Floor plate of an orchard spraying robot, between its frame and a full 500 L tank. Datum: machine centreline and the middle of the front bearer; distances run rearward.

- Seven level bearers, 40 mm wide, lie across at 0, 235, 575, 903, 1,237, 1,610 and 1,755.
- Nut heads, 15 mm across and 1.5 high, stand on them: at ±355 on the first two; at ±185 and ±255 on the third and last; at ±120 on the third.
- A cable entry plate needs an opening of 420 x 60 with 12 mm corners, centred at 400.
- The tank's sump, 180 mm across, hangs through at 1,115.
- Fenders start 400 mm either side of the centreline, level with the floor's top.
- The housing's rubber seal, 10 wide, lands across the floor's front, 22 to 32 ahead of the datum, and along both its sides, 380 to 390 from the centreline, back to 166, where it turns out over the fenders.
- Load: 4.9 kN of liquid from 600 to 1,730.
- Mud and spray from below.
- 30 a year.

The bearers do the carrying, so the deck can be one flat sheet that closes the floor and spans at most 333 mm between them. I use 2 mm S235, cut by laser and coated with the frame it is welded to. It needs no folds.

It is 798 mm wide, which leaves 1 mm to each fender, and 1,809 long, starting 34 ahead of the datum to take the housing's seal and ending flush with the rear bearer's edge. Left open, the 1 mm joints beside the fenders would let mud and spray through from below, so each is filled with a bead of polyurethane sealant, wiped flush, once the fenders are on and before housing and tank cover it. A fender that comes off later needs a new bead.

Fourteen holes of 16 mm pass the nut heads. These are 1.5 mm high, so they stay below the top of the 2 mm sheet, and whatever is screwed down lies flat. The sump gets a 204 mm hole, 12 mm clear all round, because a moulded tank varies in size. The cable opening follows its entry plate. Outer corners are rounded to 6 mm.

The model, in CadQuery:

```python
"""Deck. y runs rearward from 150 mm ahead of the brief's datum, and z up from the sheet's underside."""

import cadquery as cq

SIDES = (1, -1)
RIVET_HOLE = {4: 6, 6: 9, 8: 11}
DECK_T, DECK_X, DECK_Y = 2, 399, (116, 1925)
SHORT_BEARERS_Y = (150, 725, 1905)
NOSE_BEARER_Y = 385
TRAY_SCREW_X, BULKHEAD_SCREW_X = 355, 120
STRAP_X = 220  # the middle of each strap that holds the tank down
STRAP_SCREWS_X = (STRAP_X - 35, STRAP_X + 35)
SLOT_Y = 550
SLOT = (420, 60, 12)
SUMP_Y = 1265
SUMP_D = 180

TRAY_SCREWS = [(s * TRAY_SCREW_X, y) for s in SIDES for y in (SHORT_BEARERS_Y[0], NOSE_BEARER_Y)]
STRAP_SCREWS = [(s * x, y) for s in SIDES for x in STRAP_SCREWS_X for y in SHORT_BEARERS_Y[1:]]
DECK_NUTS = TRAY_SCREWS + STRAP_SCREWS + [(s * BULKHEAD_SCREW_X, SHORT_BEARERS_Y[1]) for s in SIDES]


def sheet(length, width, r, y):
    """A rectangle with corner radius r, centred at (0, y) and as thick as the deck."""
    return (
        cq.Workplane("XY", origin=(0, y, 0))
        .rect(length, width)
        .extrude(DECK_T)
        .edges("|Z")
        .fillet(r)
    )


# sealant fills the 1 mm joint to each fender
part = sheet(2 * DECK_X, DECK_Y[1] - DECK_Y[0], 6, sum(DECK_Y) / 2)
part = part.cut(sheet(*SLOT, SLOT_Y))
part = part.cut(cq.Workplane("XY").center(0, SUMP_Y).circle((SUMP_D + 24) / 2).extrude(DECK_T))
part = part.cut(cq.Workplane("XY").pushPoints(DECK_NUTS).circle((RIVET_HOLE[8] + 5) / 2).extrude(DECK_T))

result = part
```
